Design the shaft that drives a servo's output wheel: 36 teeth, module 0.4, 20 degrees, shift +0.28, on an axis 9.7 mm away, turning 3.27 times slower than the shaft and pushing back with 362 N at stall. Heights start at the top of the lower bush, which has a 2.0 mm bore and is 1.7 mm deep; the upper bush has a 2.5 mm bore from 10.1 to 12.9, and the shaft needs 0.15 mm of end play below it. A loose gear with a 2.03 mm bore, chamfered 0.3 mm at its top, turns on the shaft from 0 to 2.95 and carries it; just above, a 48-tooth wheel, 1.8 mm wide with a 4.5 mm bore, brings in 0.78 N m, and the output wheel's teeth lie at 5.1 to 9.7. It runs in grease, and 5,000 are made a year.

The ratio gives 11 teeth. They are cut on the shaft itself, because a separate pinion with a 3.84 mm root circle would have little wall left round a bore.

Both journals, 1.96 and 2.46 mm, are smaller than the root, so the hob runs out freely at either end. The wheel comes separately for the same reason. It is pressed over the lowest 1.8 mm of the teeth, turned down to 4.525 mm, against the shoulder that the full teeth leave.

The lower journal is the weakest section. Its bush takes 362 x 4.1 / 12.15 = 122 N from the output mesh, and 3.6 mm away, at the pinion's foot, that bends it with 122 x 3.6 / 0.74 = about 590 MPa. So the steel is 16MnCr5, case-hardened and ground. But in a sharp corner at the foot, with a radius under 0.05 mm, the notch would raise the stress at least 2.6 times, to over 1,500 MPa, which is all that the hardened case bears for moments. So that corner has a radius of 0.2 mm, which keeps the peak down to about 1.75 x 590 = 1,030 MPa and clears the chamfer of the loose gear's bore.

The pinion ends at 9.95, which leaves the end play.

The model, in OpenSCAD:

```openscad
/*
Pinion shaft. The third pinion, cut on its own arbor; the first gear turns on the lower journal.

The model's origin is at the pinion's foot, 2.95 above the lower bush's top.
z0, z1 and JOURNAL_Z count from the servo's underside, where the bush's top is at 13.8.
*/

$fn = 96;
eps = 0.01;

LEAD_IN = 0.3;  // chamfers on seats, bores, shafts and spigots
THIN_LEAD_IN = 0.15;

PRESSURE_ANGLE = 20;
BACKLASH = 0.02;

// Third wheel
WHEEL_Z0 = 16.75;  // underside in the servo
WHEEL_Z1 = 18.55;  // top in the servo

// Third pinion
PINION_MODULE = 0.4;
TEETH = 11;
SHIFT = 0.55;
TIP_D = 5.58;
PINION_Z0 = WHEEL_Z0;
PINION_Z1 = 23.75;

THIRD_SEAT_D = 4.5;
WHEEL_FIT = 0.025;  // ground teeth in a ground bore, which hold twice the stall torque or more
RUN = 0.04;

LOWER_BUSH_BORE = 2;
UPPER_BUSH_BORE = 2.5;
JOURNAL_Z = [12.2, 26.6];
FOOT_R = 0.2;  // relieves the lower journal's corner at the pinion's foot, and clears the 0.3 chamfer of the first gear's bore

// Tooth form
half_pitch = 180 / TEETH;
pitch_r = PINION_MODULE * TEETH / 2;
base_r = pitch_r * cos(PRESSURE_ANGLE);
tip_r = TIP_D / 2;
root_r = pitch_r - PINION_MODULE * (1.25 - SHIFT);
thickness = PINION_MODULE * (PI / 2 + 2 * SHIFT * tan(PRESSURE_ANGLE)) - BACKLASH;
start_r = max(base_r, root_r + 0.35 * PINION_MODULE);

function polar(r, angle) = r * [cos(angle), sin(angle)];

// Involute function, in degrees
function inv(angle) = tan(angle) * 180 / PI - angle;

function half_angle(r) =
    thickness / (2 * pitch_r) * 180 / PI + inv(PRESSURE_ANGLE) - inv(acos(min(base_r / r, 1)));

// Cubic through four points, spaced by their chords
function weight(t, i, u) =
    let (f = [for (j = [0:3]) if (j != i) (u - t[j]) / (t[i] - t[j])])
    f[0] * f[1] * f[2];

function spline(p, steps = 12) =
    let (
        a = norm(p[1] - p[0]),
        b = a + norm(p[2] - p[1]),
        c = b + norm(p[3] - p[2]),
        t = [0, a, b, c]
    )
    [for (k = [0:steps]) [for (i = [0:3]) weight(t, i, c * k / steps)] * p];

// One tooth on +X and the rounded root after it
function tooth() =
    let (
        rising = spline([
            for (f = [0, 0.2, 0.55, 1])
                let (r = start_r + (tip_r - start_r) * f)
                polar(r, -half_angle(r))
        ]),
        last = len(rising) - 1,
        tip_angle = half_angle(tip_r),
        gap = polar(start_r, half_pitch - half_angle(start_r)),
        centre_r = (start_r * start_r - root_r * root_r) / (2 * (gap.x - root_r)),
        round_r = centre_r - root_r,
        sweep = atan2(gap.y, centre_r - gap.x),
        steps = 16
    )
    concat(
        rising,
        [for (i = [-1:1]) polar(tip_r, tip_angle * i / 2)],
        [for (i = [last:-1:0]) [rising[i].x, -rising[i].y]],
        [for (i = [1:steps - 1])
            polar(centre_r, half_pitch)
            - polar(round_r, half_pitch + sweep * (1 - 2 * i / steps))]
    );

// Involute spur teeth with fully rounded roots, the first on +X.
module teeth_sketch() {
    outline = tooth();
    polygon([
        for (k = [0:TEETH - 1])
            let (a = 2 * half_pitch * k)
            for (p = outline)
                [p.x * cos(a) - p.y * sin(a), p.x * sin(a) + p.y * cos(a)]
    ]);
}

// Its teeth are turned down where the wheel is pressed on, and leave the wheel a shoulder.
module stepped_pinion() {
    r = (THIRD_SEAT_D + WHEEL_FIT) / 2;
    wheel_width = WHEEL_Z1 - WHEEL_Z0;
    difference() {
        linear_extrude(PINION_Z1 - PINION_Z0) teeth_sketch();
        rotate_extrude()
            polygon([
                [r - THIN_LEAD_IN - eps, -eps],
                [TIP_D, -eps],
                [TIP_D, wheel_width],
                [r, wheel_width],
                [r, THIN_LEAD_IN]
            ]);
    }
}

module arbor() {
    lower_r = (LOWER_BUSH_BORE - RUN) / 2;
    upper_r = (UPPER_BUSH_BORE - RUN) / 2;
    bottom = JOURNAL_Z[0] - PINION_Z0;
    top = JOURNAL_Z[1] - PINION_Z0;
    rotate_extrude()
        polygon(concat(
            [
                [0, bottom],
                [lower_r - LEAD_IN, bottom],
                [lower_r, bottom + LEAD_IN]
            ],
            [for (i = [0:16]) [lower_r + FOOT_R, -FOOT_R] + polar(FOOT_R, 180 - 90 * i / 16)],
            [
                [upper_r, FOOT_R],
                [upper_r, top - LEAD_IN],
                [upper_r - LEAD_IN, top],
                [0, top]
            ]
        ));
}

union() {
    arbor();
    stepped_pinion();
}
```
